A patient lying on a rehabilitation bed rests the pelvis on a small pad, and this is the pad's stiff base, under 38 mm of foam and a stretched cloth that are both glued to it. It sits on the flat face of a plastic cover, about 221 mm wide and reaching 74 mm toward the head from the datum, the middle of the cover; four bosses in that face have 3.3 mm pilot holes, 15 mm deep, 85 mm to each side of the middle, two of them 40 mm footward and two 55 mm headward. The backrest's bars begin 161 mm headward of the datum, the load is up to 500 N, and 60 are needed a year.

The base has to take glue, screws and a cloth pulled round its edge, which plywood does cheaply. It is cut from 12 mm board, 260 mm wide and 193 mm long, with 30 mm corner radii so that the cloth goes round without a sharp fold.

It reaches 125 mm headward, about 51 mm past the cover's flat face, to narrow the gap before the backrest while staying 36 mm clear of its bars. Even with all 500 N on that overhang, the bending stress is 500 × 51 / 6240 = 4.1 MPa, which is little for plywood.

Four 4.5 mm holes match the bosses. A 25 mm tapping screw passes the 12 mm board and leaves 13 mm in the 15 mm pilot hole. The heads lie on the board under the foam, so the holes need no countersink.

The model, in CadQuery:

```python
"""Seat board."""

import cadquery as cq

SIDES = (-1, 1)  # the patient's right and left
CLEAR = {3: 3.4, 4: 4.5, 5: 5.5, 6: 6.6, 8: 9, 10: 11, 12: 13}  # ISO 273 clearance holes
BOARD_T = 12
SEAT, SEAT_SCREWS = [(-130, -68, 30), (130, -68, 30), (130, 125, 30), (-130, 125, 30)], [(s * 85, z) for s in SIDES for z in (-40, 55)]  # a pad under the pelvis, level with the backrest

result = (
    cq.Workplane("XY")
    .polyline([(x, y) for x, y, r in SEAT])
    .close()
    .extrude(BOARD_T)
    .edges("|Z")
    .fillet(SEAT[0][2])
    .faces(">Z")
    .workplane(origin=(0, 0, BOARD_T))
    .pushPoints(SEAT_SCREWS)
    .hole(CLEAR[4])
)
```
